- Moving rear edge of a drone's tail panel; it steers in pitch and yaw. One each for the left and right panels, which are mirror images.
- Datum: the hinge axis, with x measured along it from the boom's axis.
- A 4 mm carbon rod lies on the axis from x 24 to 347. A driving cap fills x 24 to 39.
- The end bearing's face is at x 349.
- A hinge fork grips the rod at x 185.5. It is 3 mm thick and reaches 3.8 mm above and below the axis.
- The panel has a round cove of 6.1 mm radius. Its trailing edge runs 39 mm behind the axis at the cap and 34 mm at the outer end.
- Travel ±25°; about 0.05 N m about the hinge at worst.
- Outdoors, 0 to 40 °C.
- 4,000 a year.

At 0.05 N m the flap needs little strength, but it must be light and straight. Expanded polypropylene bead foam is steamed round the carbon rod, which keeps it straight and turns with it.

The nose is a half round of 5.3 mm radius about the hinge, so its gap in the cove stays 0.8 mm at every angle. Flat sides run from there to a trailing edge 3 mm thick, which bead foam can fill.

The section is the same above and below the hinge. One piece, turned over, therefore fits the other panel, and a single tool makes all 4,000.

The foam ends at x 347, 2 mm short of the bearing, which takes up its tolerance in length. A slot 3.5 mm wide at mid-span bares the rod for the fork and leaves it 0.25 mm on each side.

CAD program (CadQuery, mm):

```python
"""Ruddervator. x runs along the hinge from the boom's axis, y aft; the hinge axis lies at y 1027, z 0."""

import math
import cadquery as cq

GLUE = 0.1  # bond line
EDGE = 3  # blunt trailing edge of moulded foam
TAIL_TRAIL = (1067, -0.018)
RUDDER = dict(trail=TAIL_TRAIL, trail_z=0, hinge=(1027, 0), nose=5.3, root=24, cap=15, tip=347)
FLAP_ROD_D = 4
FORK_T = 3
FORK_HALF = 3.8


def along(size, x):
    return size[0] + size[1] * x


def mid_span(flap):
    return (flap["root"] + flap["tip"]) / 2


def flap_section(flap, x):
    (y, z), r = flap["hinge"], flap["nose"]
    end_y, end_z = along(flap["trail"], x), flap["trail_z"]
    return (
        cq.Workplane("YZ", origin=(x, 0, 0))
        .moveTo(y, z + r)
        .threePointArc((y - r, z), (y, z - r))
        .lineTo(end_y, end_z - EDGE / 2)
        .lineTo(end_y, end_z + EDGE / 2)
        .close()
        .val()
    )


def flap_rod(flap):
    y, z = flap["hinge"]
    return cq.Workplane("YZ", origin=(flap["root"], y, z)).circle(FLAP_ROD_D / 2).extrude(flap["tip"] - flap["root"])


flap = RUDDER

(y, z), x = flap["hinge"], mid_span(flap)
sections = [flap_section(flap, flap["root"] + flap["cap"] + GLUE), flap_section(flap, flap["tip"])]
surface = cq.Workplane(obj=cq.Solid.makeLoft(sections, True)).cut(flap_rod(flap))

# for the fork
slot_w = FORK_T + 2 * 0.25
y0, y1 = y - 10, y + FORK_HALF + 1.4
depth = 8
flare = 2 * depth * math.tan(math.radians(0.6))
fork_slot = (
    cq.Workplane("XY", origin=(x, (y0 + y1) / 2, z))
    .rect(slot_w, y1 - y0)
    .workplane(offset=depth)
    .rect(slot_w + flare, y1 - y0 + flare)
    .loft(ruled=True)
)
surface = surface.cut(fork_slot).cut(fork_slot.mirror("XY", (0, 0, z)))

result = surface
```
